Between the two 75 mm wide posts of a gym leg machine runs a member that slopes 16° down to the rear, supports the back of the seat and carries a handle on each side. Along its centreline from a datum square below the seat hinge, it meets the front post's rear face (leaning 10° forward) at 37 mm and the rear post's vertical front face at 543 mm; two M10 bolts cross it at 226 and 306 mm, 4 mm above the centreline, each in a 16 mm spacer, and clamp a 110 x 42 mm handle flange to either side. The seat can press down with 1,350 N and each handle can be pulled up with 500 N, 175 mm out from the rail's side; 2,000 are needed a year.

Tube 75 mm wide meets both posts flush, so I use 75 x 50 mild steel, sawn in one pass per end: 26° at the leaning front post and 16° at the upright rear one.

The seat load hardly troubles it. The handles decide the wall, since each flange pries at the side with 500 N x 0.175 m = 87 Nm, and I go to 3 mm there.

Tightening M10 bolts across a hollow tube would pull its sides in. Each bolt therefore gets an 11 mm hole in one side wall and a 16.5 mm hole in the other. The spacer enters through the large hole and stands against the inside of the far wall, so the clamping force runs through it. The holes are drilled in a jig before the rail is welded and powder coated with the frame.

The part in FreeCAD (millimetres):

```python
"""Seat rail. z runs rearward along its centreline from the datum below the seat hinge; its upper side faces -x."""

import math

import FreeCAD as App
import Part
from FreeCAD import Vector

HEAVY_WALL = 3
CORNER = 4  # tube corners are round as rolled
TUBE_W, TUBE_H = 75, 50
M10_HOLE = 11
FIT_UP = 0.5  # a hole is so much larger than the tube or pin that goes in it
SOLE = 4
FRONT_X = 446
FRONT_LEAN = 10
REAR_X = 897
HINGE_X, HINGE_Z = 360, 582.5  # the seat hinge, in the front post
SEAT_SLOPE, RAIL_DROP = 16, 35
HANDLE_AT = 266
HANDLE_RISE = 4
HANDLE_BOLTS = 80
HANDLE_SPACER_D = 16


def placed(x, z, turn=0):
    return App.Placement(Vector(x, 0, z), App.Rotation(Vector(0, 1, 0), turn))


TO_X = placed(0, 0, 90)


def reach(place, face):
    """How far the z axis of a place runs until it meets the xy plane of another."""
    along = place.Rotation.multVec(Vector(0, 0, 1))
    normal = face.Rotation.multVec(Vector(0, 0, 1))
    return (face.Base - place.Base).dot(normal) / along.dot(normal)


FRONT = placed(FRONT_X, SOLE + TUBE_H, -FRONT_LEAN)
REAR = placed(REAR_X, SOLE + TUBE_H)
SEAT = placed(HINGE_X, HINGE_Z, SEAT_SLOPE)
SEAT_RAIL = SEAT * placed(0, -RAIL_DROP) * TO_X
SEAT_RAIL_SPAN = (
    reach(SEAT_RAIL, FRONT * placed(TUBE_H / 2, 0) * TO_X),
    reach(SEAT_RAIL, REAR * placed(-TUBE_H / 2, 0) * TO_X),
)
SEAT_RAIL_MITRES = SEAT_SLOPE + FRONT_LEAN, SEAT_SLOPE
HANDLE_HOLES = [(HANDLE_AT + s * HANDLE_BOLTS / 2, -HANDLE_RISE) for s in (-1, 1)]


def rounded_bar(w, h, corner, start, end):
    bar = Part.makeBox(w, h, end - start, Vector(-w / 2, -h / 2, start))
    upright = [e for e in bar.Edges if abs(e.tangentAt(e.FirstParameter).z) > 0.99]
    return bar.makeFillet(corner, upright)


def length_of(w, h, wall, start, end, mitres=(0, 0)):
    """A box section along z, sawn at both ends."""
    low, high = start - TUBE_W, end + TUBE_W
    tube = rounded_bar(w, h, CORNER, low, high).cut(
        rounded_bar(w - 2 * wall, h - 2 * wall, CORNER - wall, low, high)
    )
    rise_start, rise_end = (w * math.tan(math.radians(mitre)) for mitre in mitres)
    outline = Part.makePolygon([
        Vector(-w, -h, start - rise_start),
        Vector(w, -h, start + rise_start),
        Vector(w, -h, end + rise_end),
        Vector(-w, -h, end - rise_end),
        Vector(-w, -h, start - rise_start),
    ])
    between_cuts = Part.Face(outline).extrude(Vector(0, 2 * h, 0))
    return tube.common(between_cuts)


rail = length_of(TUBE_H, TUBE_W, HEAVY_WALL, *SEAT_RAIL_SPAN, SEAT_RAIL_MITRES)
for z, x in HANDLE_HOLES:
    bolt_hole = Part.makeCylinder(
        M10_HOLE / 2, 2 * TUBE_W, Vector(x, TUBE_W, z), Vector(0, -1, 0)
    )
    spacer_hole = Part.makeCylinder(
        (HANDLE_SPACER_D + FIT_UP) / 2,
        2 * HEAVY_WALL,
        Vector(x, TUBE_W / 2, z),
        Vector(0, -1, 0),
    )
    rail = rail.cut(bolt_hole).cut(spacer_hole)

result = rail
Part.show(result)
```
